Where a reducer's crankshaft steps from a 25 mm eccentric, set 1.15 mm off centre, to its 12.01 mm journal with a 0.4 mm root radius, this piece keeps the eccentric's roller cage, 26 mm inside and 32 mm outside, from drifting along the shaft. The eccentric's end face is the datum: a bearing inner ring with a 20 mm back face presses the piece against it, and it turns in a recess 31 mm across, whose floor is 1.7 mm away. During assembly a disc with a 33 mm bore, centred on the eccentric, must pass over it; 72,000 are needed a year.

The washer turns with the crank but must cover a cage that sits off centre. At 30 mm outside it reaches 15 - 1.15 = 13.85 mm from the eccentric's centre on its short side, which still overlaps the cage's 13 mm inner edge. On the other side it reaches 16.15 mm, and the disc's 16.5 mm bore radius passes it with 0.35 mm to spare, provided that the washer is clamped centrally.

The 12.9 mm bore clears the root radius, which spreads to 12.81 mm, so the washer lies flat on the eccentric. A thickness of 1.4 mm leaves 0.3 mm to the recess floor.

It is stamped from hardened spring steel strip, because the cage rubs on it. Tumbling removes the burrs. Both faces are then ground, as the washer also sets where the bearing sits.

The model, in CadQuery:

```python
"""Thrust washer."""

import cadquery as cq

WASHER_D, WASHER_OD, WASHER_T = 12.9, 30, 1.4  # the bore clears the journal's root radius; a disc passes over it
bore = WASHER_D
outside = WASHER_OD
thickness = WASHER_T

ring = cq.Workplane("XY").circle(outside / 2).circle(bore / 2).extrude(thickness)

result = ring
```
